A robot's forearm turns on a hollow spindle, and this gear drives it with 600 N m, 1,440 N m at peak, at up to 33 rpm in grease. Measured from the face of the locknut that holds it, the 77.96 mm seat runs to the rear bearing's inner ring at 52 mm, and the nut preloads the bearings through the gear. Two opposite keys, 22 mm wide and 50 mm long with round ends, stand 5 mm proud. The pinion has 24 teeth of module 2.5 at 110 mm, adjustable by 0.2 mm, and reaches to 27 mm; the mesh must run with 0.02 to 0.03 mm of play. The housing's bore is 172 mm up to 33 mm, then 125 mm. Yearly need: 300.

The 110 mm centre distance leaves 64 teeth for this gear. Its tips measure 165 mm and clear the housing by 3.5 mm. At peak the teeth carry 1,440/0.08 = 18 kN on 27 mm of common face, so they need a hard case on a tough core: 16MnCr5, turned from hollow bar, hobbed and case-hardened. The flanks are ground afterwards, because the small play would vanish in hardening distortion.

The teeth are 28 mm wide and stop 5 mm short of the narrower bore. From there a 110 mm hub reaches into it, to 52 mm, and passes the locknut's force to the bearing ring.

Both keyways are broached through the full length. Each key takes 18.5 kN at peak on its straight 28 mm, or 132 MPa. The bore is ground to 78 mm, which slides over the spindle by hand.

The model, in build123d:

```python
"""Axis 4 gear."""

import math
from typing import NamedTuple
from build123d import *

HERE = Location()
RIGHT = Rot(90, 0, 0)
AHEAD = Rot(0, 90, 0)
KEYS = {19: (6, 2.5), 24: (8, 3), 25: (8, 3), 32: (10, 3), 78: (22, 5)}  # DIN 6885: width, height over the shaft
SPLINES = {21: (6, 5, 2), 32: (8, 6, 2)}  # ISO 14: count, width, height over the core
KEY_ROOM = 0.3  # over a key, in the hub
LEAD_IN = 0.5


def circle_of(frame, d, angles, start=0):
    """Places on a bolt circle: a count, or a list of angles."""
    angles = [start + 360 * k / angles for k in range(angles)] if isinstance(angles, int) else angles
    return [frame * Rot(0, 0, a) * Pos(d / 2, 0, 0) for a in angles]


def polar(r, angle):
    return r * math.cos(math.radians(angle)), r * math.sin(math.radians(angle))


def up(z):
    return Pos(0, 0, z)


def stepped(start, outside, inside=(), edge=LEAD_IN):
    """Half section (r, z) of a turned piece. outside and inside list (diameter, up to z) from start; outer corners are chamfered."""
    def side(steps):
        return [p for (d, z), low in zip(steps, [start, *(s[1] for s in steps)]) for p in ((d / 2, low), (d / 2, z))]
    return chamfered(side(outside) + side(inside or [(0, outside[-1][1])])[::-1], edge)


def chamfered(points, edge=LEAD_IN):
    out = []
    for a, b, c in zip(points[-1:] + points[:-1], points, points[1:] + points[:1]):
        la, lc = math.dist(a, b), math.dist(b, c)
        turn = ((b[0] - a[0]) * (c[1] - b[1]) - (b[1] - a[1]) * (c[0] - b[0])) / (la * lc)
        if edge and b[0] > 0 and turn > 0.99 and min(la, lc) > 1.5 * edge:
            out += [tuple(b[i] + (p[i] - b[i]) * edge / run for i in (0, 1)) for p, run in ((a, la), (c, lc))]
        else:
            out.append(b)
    return out


class Spur(NamedTuple):
    module: float
    teeth: int
    z0: float
    z1: float
    backlash: float = 0.12  # off each tooth

    @property
    def tip(self):
        return self.module * (self.teeth + 2)


FINE_BACKLASH = 0.01  # the flanks of these spur gears are ground after hardening
REAR_CONE = -48
WHEEL_4 = Spur(2.5, 64, 0, 28, FINE_BACKLASH)
WHEEL_4_X = -100
WHEEL_4_BORE = 78
WHEEL_4_BLANK = stepped(0, [(WHEEL_4.tip, WHEEL_4.z1), (110, REAR_CONE - WHEEL_4_X)], [(WHEEL_4_BORE, REAR_CONE - WHEEL_4_X)])
KEY_X = -73
KEYSEATS = [at * AHEAD for at in circle_of(up(KEY_X), 0, 2)]


def outline(points, radius=0):
    """A sketch of a polygon. A third number on a point, or radius for all, rounds the corner."""
    with BuildSketch() as sketch:
        with BuildLine():
            Polyline(*[p[:2] for p in points], close=True)
        make_face()
        for p in points:
            if r := p[2] if len(p) > 2 else radius:
                fillet(sketch.vertices().sort_by_distance(p[:2])[0], r)
    return sketch.sketch


def turned(points, at=HERE, mode=Mode.ADD):
    """Revolves the half section (r, z) about the z of at."""
    revolve(at * RIGHT * outline(points), Axis(at.position, at.z_axis.direction), mode=mode)


def cutter(points, at):
    return at * Solid.revolve(Face(Wire.make_polygon([(r, 0, z) for r, z in points])), 360, Axis.Z)


def drill(holes):
    """Drills, counterbores, reams and taps; a drilled hole ends in the drill's point."""
    for kinds in (("flat",), ("plain", "tap", "ream")):
        tools = []
        for h in (h for h in holes if h.kind in kinds):
            mouth = [(h.size / 2, 0), (h.size / 2, -h.length), (h.d / 2, -h.length)] if h.size else [(h.d / 2, 0)]
            tools.append(cutter([(0, 0), *mouth, (h.d / 2, -h.depth), (0, -h.depth - 0.3 * h.d * (h.kind != "flat"))], h.at))
        if tools:
            add(tools, mode=Mode.SUBTRACT)


def key(d, z0, z1, mode=Mode.ADD, count=1):
    """Parallel keys round a shaft, the first on +x, or the keyways for them."""
    wide, high = KEYS[d]
    with Locations(*circle_of(up(z0), 0, count)):
        Box(d / 2 + high + KEY_ROOM * (mode == Mode.SUBTRACT), wide, z1 - z0, align=(Align.MIN, Align.CENTER, Align.MIN), mode=mode)


def splines(d, z0, z1, mode=Mode.ADD):
    """Straight splines round a shaft, or the grooves for them."""
    (count, wide, high), cut = SPLINES[d], mode == Mode.SUBTRACT
    with Locations(*circle_of(up(z0), 0, count)):
        Box(d / 2 + high + KEY_ROOM * cut, wide if cut else wide - 0.02, z1 - z0, align=(Align.MIN, Align.CENTER, Align.MIN), mode=mode)


def half_tooth(r, module, teeth, shift=0, backlash=0):
    """Half the angle that a 20 degree involute tooth takes at radius r."""
    pressure = math.radians(20)
    here = math.acos(min(1, module * teeth / 2 * math.cos(pressure) / r))
    return (math.pi / 2 + 2 * shift * math.tan(pressure) - backlash / module) / teeth + math.tan(pressure) - pressure - math.tan(here) + here


def cut_teeth(gear):
    """Cuts the gaps of a spur gear; a tooth stands on +x."""
    root, base = gear.tip / 2 - 2.25 * gear.module, gear.module * gear.teeth / 2 * math.cos(math.radians(20))
    low = max(root, base)
    radii = [low + (gear.tip / 2 + 0.2 - low) * (k / 4) ** 1.5 for k in range(5)]
    at = lambda r: polar(r, 180 / gear.teeth - math.degrees(half_tooth(r, gear.module, gear.teeth, backlash=gear.backlash)))
    with BuildSketch() as gap:
        with BuildLine():
            flank = Spline(*[at(r) for r in radii])
            if base > root:
                Line(at(root), at(base))
            mirror(about=Plane.XZ)
            for x, y in (at(root), at(radii[-1])):
                Line((x, y), (x, -y))
        make_face()
    gaps = [Rot(0, 0, (k + 0.5) * 360 / gear.teeth) * up(gear.z0) * gap.sketch.face() for k in range(gear.teeth)]
    extrude(Sketch(gaps), gear.z1 - gear.z0, dir=(0, 0, 1), mode=Mode.SUBTRACT)


blank = WHEEL_4_BLANK
gear = WHEEL_4
keyed = WHEEL_4_BORE
keys = len(KEYSEATS)
splined = 0
holes = ()

ends = min(z for _, z in blank), max(z for _, z in blank)
with BuildPart() as part:
    turned(blank)
    cut_teeth(gear)
    if keyed:
        key(keyed, *ends, Mode.SUBTRACT, keys)
    if splined:
        splines(splined, *ends, Mode.SUBTRACT)
    drill(holes)

result = part.part
```
